The disc drives a gripper at up to 8 bar: 3,630 N up, 3,270 N down, 10 mm stroke. Heights count from its underside at rest.

- Bore: 76 mm; catalogue seal 76 × 70 × 2.6
- Roof at 26 mm, with a 40 mm boss hanging down to 17.5 mm; root radius 2.3 mm
- Steel rod: 23.96 mm, foot at 5 mm, with a cup 17 mm wide and 10.5 mm deep; a 17 × 1.5 mm O-ring in the cup's wall, centred at 11 mm, keeps air from passing between the two sides; M6 socket screw from below
- Rubber washer round the rod's foot: 40 mm, 2.5 mm thick
- End cap: floor 48 mm wide, flanks at 45° up to 6 mm
- Two magnetic switches outside the bore at ±42°, read from two stacks of 12 × 2 mm disc magnets, two in each, at radius 28
- Guide pin: 4 × 20 mm at radius 28, 180°, reaching 29.5 mm
- 500 a year; greased, 5 to 60 °C

Magnetic steel round the magnets would short their field, so the disc is aluminium. I take the strong grade, 7075-T6, because the web is thin. It is turned from bar, then the dish, spigot and seats are milled.

- The disc is 75.7 mm wide and 15 mm high. It has 0.15 mm to the bore all round, so only the seal touches.
- A 42 mm dish, with a 5 mm web under it, swallows the boss. At the top of the stroke the rim is 1 mm from the roof.
- A 16.98 mm spigot centres the rod, and the screw's head sinks into the underside.
- The underside tapers at 45° to sit inside the cap.
- Magnet seats, 12.2 mm wide and 4.2 mm deep, open upward in the rim at ±42°. The guide pin is pressed 5.5 mm deep.
- A 0.3 mm deep notch through both lands lets air in beside the seal.

The part in FreeCAD (millimetres):

```python
"""Piston."""

import FreeCAD as App
import Part
from FreeCAD import Vector
from math import cos, radians, sin, tan

EDGE = 0.3
LEAD_IN = 0.5
RAMP_W, RAMP_H = 0.5, 0.9  # the spigot's 30 degree lead-in, for the O-ring in the rod's cup
ROOT_R = 0.8
DRILL_POINT = 140
SENSOR_ANGLES = (42, -42)
BORE_D = 76
M6_CLEAR = 6.6
PISTON_D = BORE_D - 0.3  # only its seal touches the bore
WEB_D, WEB_T, RIM_Z, RIM_TOP = 46, 5, 7, 15
DISH_D, SPIGOT_D = 42, 16.98  # the spigot centres the rod
SEAL_GROOVE_D, SEAL_GROOVE_W, SEAL_Z = 70, 3, 12.1
VENT_ANGLE, VENT_D, VENT_DEPTH = 90, 3.2, 0.3  # lets air in beside the seal's waist; the bead stands clear of it
COUNTERBORE_D = 11
COUNTERBORE_DEPTH = 6.5
MAGNET_R, MAGNET_D, MAGNET_T = 28, 12, 2  # neodymium N35
MAGNET_SEAT_D, MAGNET_SEAT_DEPTH = MAGNET_D + 0.2, 2 * MAGNET_T + 0.2
GUIDE_PIN_ANGLE = 180
GUIDE_PIN_D = 4
GUIDE_SEAT_D, GUIDE_SEAT_DEPTH, GUIDE_CORE_D, GUIDE_CORE_DEPTH = 3.97, 5.5, 3.8, 6.2  # a press fit for the m6 pin


def polar(radius, angle):
    return radius * cos(radians(angle)), radius * sin(radians(angle))


def point_height(d):
    return d / 2 / tan(radians(DRILL_POINT / 2))


def polyline(*points):
    return Part.makePolygon([Vector(x, 0, z) for x, z in points])


def root_arc(start, centre, end):
    """A root fillet's arc, through the lowest quarter towards the corner."""
    side = 1 if max(start[0], end[0]) > centre[0] else -1
    middle = (centre[0] + side * ROOT_R * cos(radians(45)), centre[1] - ROOT_R * sin(radians(45)))
    return Part.Arc(*[Vector(x, 0, z) for x, z in (start, middle, end)]).toShape()


def revolved(wire):
    return Part.Face(wire).revolve(Vector(0, 0, 0), Vector(0, 0, 1), 360)


def drilled(*steps, mouth=0.0, point=True):
    """A hole from z = 0 downward: (diameter, depth) of each step, a 90 degree mouth, and the drill's point."""
    outline, top = [(0, 0)], 0
    if mouth:
        outline.append((mouth / 2, 0))
        top = (mouth - steps[0][0]) / 2
    for d, depth in steps:
        outline += [(d / 2, -top), (d / 2, -depth)]
        top = depth
    outline.append((0, -top - (point_height(steps[-1][0]) if point else 0)))
    return revolved(polyline(*outline, outline[0]))


MAGNET_PLACES = [polar(MAGNET_R, a) for a in SENSOR_ANGLES]
GUIDE_PIN_PLACE = polar(MAGNET_R, GUIDE_PIN_ANGLE)

r, groove, dish, spigot = PISTON_D / 2, SEAL_GROOVE_D / 2, DISH_D / 2, SPIGOT_D / 2
low, high = SEAL_Z - SEAL_GROOVE_W / 2, SEAL_Z + SEAL_GROOVE_W / 2

# Dished disc, with the spigot for the rod
root_z = WEB_T + ROOT_R
section = Part.Wire([
    *polyline(
        (0, 0), (WEB_D / 2, 0), (WEB_D / 2 + RIM_Z, RIM_Z), (r - LEAD_IN, RIM_Z), (r, RIM_Z + LEAD_IN),
        (r, low), (groove, low), (groove, high), (r, high), (r, RIM_TOP - EDGE), (r - EDGE, RIM_TOP),
        (dish + EDGE, RIM_TOP), (dish, RIM_TOP - EDGE), (dish, root_z)).Edges,
    root_arc((dish, root_z), (dish - ROOT_R, root_z), (dish - ROOT_R, WEB_T)),
    *polyline((dish - ROOT_R, WEB_T), (spigot + ROOT_R, WEB_T)).Edges,
    root_arc((spigot + ROOT_R, WEB_T), (spigot + ROOT_R, root_z), (spigot, root_z)),
    *polyline(
        (spigot, root_z), (spigot, RIM_TOP - RAMP_H), (spigot - RAMP_W, RIM_TOP), (0, RIM_TOP), (0, 0)).Edges,
])
piston = revolved(section)
screw_hole = drilled((COUNTERBORE_D, COUNTERBORE_DEPTH), (M6_CLEAR, RIM_TOP), point=False)
piston = piston.cut(screw_hole.rotated(Vector(0, 0, 0), Vector(1, 0, 0), 180))

# Magnet seats, the guide pin's seat and the vent through both lands
magnet_seat = drilled((MAGNET_SEAT_D, MAGNET_SEAT_DEPTH), mouth=MAGNET_SEAT_D + 2 * EDGE, point=False)
for x, y in MAGNET_PLACES:
    piston = piston.cut(magnet_seat.translated(Vector(x, y, RIM_TOP)))
guide_seat = drilled((GUIDE_SEAT_D, GUIDE_SEAT_DEPTH), (GUIDE_CORE_D, GUIDE_CORE_DEPTH), mouth=GUIDE_PIN_D + 2 * EDGE)
piston = piston.cut(guide_seat.translated(Vector(*GUIDE_PIN_PLACE, RIM_TOP)))
vent_place = polar(r - VENT_DEPTH + VENT_D / 2, VENT_ANGLE)
piston = piston.cut(Part.makeCylinder(VENT_D / 2, RIM_TOP, Vector(*vent_place, 0)))

result = piston
Part.show(result)
```
